A robot's wrist reducer runs in oil, and beside it a toothed belt has to stay dry. This cap parts the two. It must also let the reducer be filled and vented from the belt's side.

Measure from the reducer's rear face, outward positive. The case is open there with a 139 mm bore, and its flange is 190 mm across, with an O-ring of 146 mm bore in its face. Twelve M8 screws on a 174 mm circle, the first at 15°, hold the reducer and can hold the cap as well. Inside, turning screw heads reach −4 mm. A 30 mm shaft comes through at up to 3830 rpm, with a seal of 30 × 47 × 7 mm, and its pulley begins at 15 mm. Filling and venting are done 58 mm from the axis, on opposite sides, through M10×1 plugs. Build quantity is 500 a year.

There are 19 mm between the turning screw heads and the pulley, and the seal with a shoulder behind it needs 12. The cap's middle therefore reaches from −2 to +10 mm, which leaves 2 mm to the heads and 5 mm to the pulley. The seal sits 7 mm deep, against a 5 mm shoulder with a 36 mm hole.

The rim only has to be clamped on the case's O-ring, so it is 6 mm thick and lies under the reducer's own screws, in twelve 9 mm holes. The thicker middle ends at 150 mm diameter, 5.5 mm short of the screw heads. A spigot 2 mm long fits the case's bore with little play, and so keeps the seal concentric with the shaft.

All of this is round, so it is turned from a sawn C45 disc, and drilled and tapped in a jig. The two M10×1 plug threads go right through the thick middle, which gives them 12 mm of length.

The part in FreeCAD (millimetres):

```python
"""A5 reducer cap. z = 0 is the reducer's output face, so its rear face lies at z = 66; z rises outward, toward the belt."""

import FreeCAD as App
import Part
from FreeCAD import Vector
import math

UP = Vector(0, 0, 1)
CLEAR = {3: 3.4, 4: 4.5, 5: 5.5, 6: 6.6, 8: 9, 10: 11, 12: 13.5, 16: 17.5, 20: 22, 24: 26}
FLANGE_PLAY = 0.04
A5_GEAR = {"length": 66, "core": 120, "body": 158, "flange": 190}
CASE_RING = {"count": 12, "pcd": 174, "size": 8, "start": 15}  # a bolt ring: screws, pitch circle, thread, first angle
GAUGE_THREAD = (10, 1)
PORT_R = 58
A5_SEAL = (30, 47, 7)
CHAMFER = 0.5


def polar(r, angle, centre=(0, 0)):
    return centre[0] + r * math.cos(math.radians(angle)), centre[1] + r * math.sin(math.radians(angle))


def turned(section):
    """Revolves a section of (radius, z) corners about z."""
    points = [Vector(r, 0, z) for r, z in section]
    face = Part.Face(Part.makePolygon(points + points[:1]))
    return face.revolve(Vector(0, 0, 0), UP, 360)


CAP_Z = (A5_GEAR["length"] - 2, A5_GEAR["length"] + 6, A5_GEAR["length"] + 10)

spigot_r = (A5_GEAR["core"] + A5_GEAR["body"]) / 4 - FLANGE_PLAY / 2
flange_r = A5_GEAR["flange"] / 2
boss_r = 150 / 2
bore_r = (A5_SEAL[0] + 6) / 2
seal_r = A5_SEAL[1] / 2
seal_z = CAP_Z[2] - A5_SEAL[2]

# The (radius, z) corners of the turned piece, anticlockwise, with its outer square corners chamfered
A5_CAP = [
    (spigot_r - CHAMFER, CAP_Z[0]),
    (spigot_r, CAP_Z[0] + CHAMFER),
    (spigot_r, A5_GEAR["length"]),
    (flange_r - CHAMFER, A5_GEAR["length"]),
    (flange_r, A5_GEAR["length"] + CHAMFER),
    (flange_r, CAP_Z[1] - CHAMFER),
    (flange_r - CHAMFER, CAP_Z[1]),
    (boss_r, CAP_Z[1]),
    (boss_r, CAP_Z[2] - CHAMFER),
    (boss_r - CHAMFER, CAP_Z[2]),
    (seal_r + CHAMFER, CAP_Z[2]),
    (seal_r, CAP_Z[2] - CHAMFER),
    (seal_r, seal_z),
    (bore_r + CHAMFER, seal_z),
    (bore_r, seal_z - CHAMFER),
    (bore_r, CAP_Z[0] + CHAMFER),
    (bore_r + CHAMFER, CAP_Z[0]),
]

holes = []

# screws
for k in range(CASE_RING["count"]):
    x, y = polar(CASE_RING["pcd"] / 2, CASE_RING["start"] + 360 * k / CASE_RING["count"])
    holes.append(Part.makeCylinder(CLEAR[CASE_RING["size"]] / 2, CAP_Z[1] - A5_GEAR["length"] + 2, Vector(x, y, A5_GEAR["length"] - 1)))

# plugs
for x in (-PORT_R, PORT_R):
    holes.append(Part.makeCylinder(GAUGE_THREAD[0] / 2, CAP_Z[2] - CAP_Z[0] + 4, Vector(x, 0, CAP_Z[0] - 2)))

cap = turned(A5_CAP).cut(holes)

result = cap
Part.show(result)
```
